Two of a robot's main motors each drive a reducer through an input pinion. One design serves both, so 4,000 a year are needed. Distances run from the motor's flange face.

- Motor shaft: 32 mm, ends at 40 mm, key 10 × 8 × 22 with its middle at 19 mm, M8 thread in its end.
- Torque 24 Nm rated, 75 Nm peak; up to 5,400 rpm, both ways.
- Mating gears: module 2, 20°, profile shift -0.3. One drive has a 136-tooth gear at 150 mm centres, its teeth from 65 to 83 mm. The other has three 61-tooth gears at 75 mm centres, from 66 to 82 mm.
- Ratio: 14 teeth on the pinion.
- A lip seal for a 50 mm shaft sits between 7 and 17 mm and keeps the gear oil from the motor. A bonded seal under the head of the pinion's M8 screw shuts the way through the bore.
- The motor goes in with its pinion already fitted, through that seal.

Fourteen teeth would be undercut with a standard profile, so the teeth are shifted by +0.3, which also matches the mating gears. The tip circle becomes 33.2 mm and passes easily through the 50 mm seal.

The teeth run from 65 to 85 mm and cover both mating gears. Behind them the neck is 23.6 mm, just under the root circle of 24.2, and 18 mm long. A hob would strike the hub there: even one of 50 mm needs 21 mm of neck to cut the teeth to full depth. So the teeth are shaped, and the cutter runs out in the neck. At 75 Nm the neck, with its 9 mm hole, sees about 30 MPa in torsion.

The hub is 50 mm across and is itself the seal's track. Its front edge has a smooth ramp of 20°, 5 mm long, down to 46.4 mm. A plain 0.6 mm chamfer at 45° would only come down to 48.8 mm, and could cut the lip as the motor goes in and let oil through to the motor and its brake. An M8 screw through the 9 mm hole pulls the pinion against the shaft's end. The keyway is slotted from the open end into a relief groove.

I turn it from 16MnCr5, shape its teeth and case-harden it for hard teeth and a hard track, then grind track and bore.

The part in FreeCAD (millimetres):

```python
"""Short pinion."""

import math
import FreeCAD as App
import Part
from FreeCAD import Vector

LEAD_IN = 0.6
TURNED_RAMP = 20  # degrees of the lead-ins that a seal passes
UP = Vector(0, 0, 1)

MODULE = 2
BACKLASH = 0.1
MOTOR_SHAFT = 32
KEY_WIDTH, KEY_HEIGHT, KEY_DEPTH = 10, 8, 5  # DIN 6885 A
TEETH, GEAR_Z0, GEAR_Z1, SHIFT = 14, 65, 85, 0.3
TIP = MODULE * (TEETH + 2 + 2 * SHIFT) / 2


def polar(radius, angle, z=0):
    return Vector(radius * math.cos(angle), radius * math.sin(angle), z)


def half_section():
    """The face that the turned piece is revolved from."""
    hub, neck, bore, hole, relief = 25, 11.8, MOTOR_SHAFT / 2, 4.5, 20.25
    ramp = 5  # the ramp leads the hub through the lip seal
    points = [
        (hub - LEAD_IN, 5), (hub, 5 + LEAD_IN),
        (hub, 47 - ramp), (hub - ramp * math.tan(math.radians(TURNED_RAMP)), 47),
        (neck, 47), (neck, GEAR_Z0),
        (TIP - LEAD_IN, GEAR_Z0), (TIP, GEAR_Z0 + LEAD_IN),
        (TIP, GEAR_Z1 - LEAD_IN), (TIP - LEAD_IN, GEAR_Z1),
        (hole, GEAR_Z1), (hole, 40), (bore, 40),
        (bore, 39), (relief, 39), (relief, 33), (bore, 33),
        (bore, 5 + LEAD_IN), (bore + LEAD_IN, 5),
    ]
    corners = [Vector(r, 0, z) for r, z in points]
    return Part.Face(Part.makePolygon(corners + corners[:1]))


def gear_outline():
    """Involute teeth of 20 degrees, one of them on +x."""
    r, angle = MODULE * TEETH / 2, math.radians(20)
    base, root = r * math.cos(angle), TIP - 2.25 * MODULE
    thick = MODULE * (math.pi / 2 + 2 * SHIFT * math.tan(angle)) - BACKLASH

    def flank(radius, side, turn):
        pressure = math.acos(min(1, base / radius))
        half = thick / 2 / r + math.tan(angle) - angle - math.tan(pressure) + pressure
        return polar(radius, turn + side * half, GEAR_Z0)

    middle, edges = 0.6 * base + 0.4 * TIP, []
    pitch = 2 * math.pi / TEETH
    for k in range(TEETH):
        turn = k * pitch
        rising = [flank(radius, -1, turn) for radius in (base, middle, TIP)]
        falling = [flank(radius, 1, turn) for radius in (TIP, middle, base)]
        edges += [
            Part.makeLine(flank(root, -1, turn), rising[0]),
            Part.Arc(*rising).toShape(),
            Part.makeLine(rising[-1], falling[0]),
            Part.Arc(*falling).toShape(),
            Part.makeLine(falling[-1], flank(root, 1, turn)),
            Part.makeLine(flank(root, 1, turn), flank(root, -1, turn + pitch)),
        ]
    return Part.Face(Part.Wire(edges))


def tooth_gaps():
    length = GEAR_Z1 - GEAR_Z0
    toothed = gear_outline().extrude(UP * length)
    return Part.makeCylinder(TIP + 1, length, Vector(0, 0, GEAR_Z0)).cut(toothed)


def keyway(z0, z1):
    reach = MOTOR_SHAFT / 2 - KEY_DEPTH + KEY_HEIGHT + 0.3
    return Part.makeBox(reach, KEY_WIDTH, z1 - z0, Vector(0, -KEY_WIDTH / 2, z0))


part = half_section().revolve(Vector(0, 0, 0), UP, 360)
part.rotate(Vector(0, 0, 0), UP, 180 / TEETH)  # the seam lies in a tooth gap
part = part.cut(tooth_gaps())
part = part.cut(keyway(5, 33))

result = part
Part.show(result)
```
